An actuator rod pushes the robot's forearm out with up to 650 N. It ends in a bracket, and your part lies between the two. Its front end also stands out at least 60 mm beyond the bracket as a blunt probe, and may be knocked sideways with 200 N at the tip.

The bracket has a reamed 24 mm hole, 30 mm long. The rod is 20 mm in diameter, enters from the rear and ends flush with the bracket's front face. An M5 screw crosses bracket and rod at the middle of the hole; the rod's own hole for it is 5.5 mm.

The rod must not steer the forearm, which has slides of its own, so leave it some freedom sideways. Expect rain and dirt. One a robot, 25 a year.

Freedom for the rod decides the bore: a 21 mm socket leaves half a millimetre all round the 20 mm rod, and at 31 mm deep it ends just beyond the rod's tip. From there a cone leads to an 18.5 mm bore that runs out at the front. Along the M5 screw the rod can use all of that half millimetre; across it, the screw stops the rod's 5.5 mm hole after a quarter of a millimetre each way, which still leaves some freedom.

The outside is 23.95 mm, a close sliding fit in the bracket. A 5.5 mm cross hole, 15 mm from the rear, lets the M5 screw through, which takes the thrust straight from rod to bracket. The wall carries none of it.

At 97 mm long, the tube stands out 67 mm. A 200 N knock then gives 13.4 N m at the bracket's face, where the wall is thinnest: 24 MPa, easy for 6061-T6. The tube is turned and bored in one chucking, which keeps socket and outside concentric, and then faced, cross-drilled and anodised.

CAD program (CadQuery, mm):

```python
"""Probe tube.

z runs forward from the end where the rod enters; REAR is only the name of +x, which points across the tube, along the M5 screw.
"""

import cadquery as cq

REAR = (1, 0, 0)
CLEAR = {3: 3.4, 4: 4.5, 5: 5.5, 6: 6.6, 8: 9, 10: 11}  # ISO 273 medium clearance holes
LEAD_IN = 0.5
RUNNING = 0.05
EAR_U = (915, 945)
PROBE_D = 24
PROBE_L = 97
PROBE_BORE = 18.5
PROBE_SOCKET = (21, 31)

c, outside, bore, socket, deep = LEAD_IN, (PROBE_D - RUNNING) / 2, PROBE_BORE / 2, PROBE_SOCKET[0] / 2, PROBE_SOCKET[1]
part = (
    cq.Workplane("XZ")
    .polyline([(socket + c, 0), (outside - c, 0), (outside, c), (outside, PROBE_L - c), (outside - c, PROBE_L), (bore + c, PROBE_L), (bore, PROBE_L - c),
               (bore, deep + socket - bore), (socket, deep), (socket, c)])
    .close()
    .revolve(360, (0, 0, 0), (0, 1, 0))
)
screw = (
    cq.Workplane(cq.Plane(origin=(PROBE_D / 2, 0, (EAR_U[1] - EAR_U[0]) / 2), xDir=(0, 1, 0), normal=REAR))
    .circle(CLEAR[5] / 2)
    .extrude(-PROBE_D)
)

result = part.cut(screw)
```
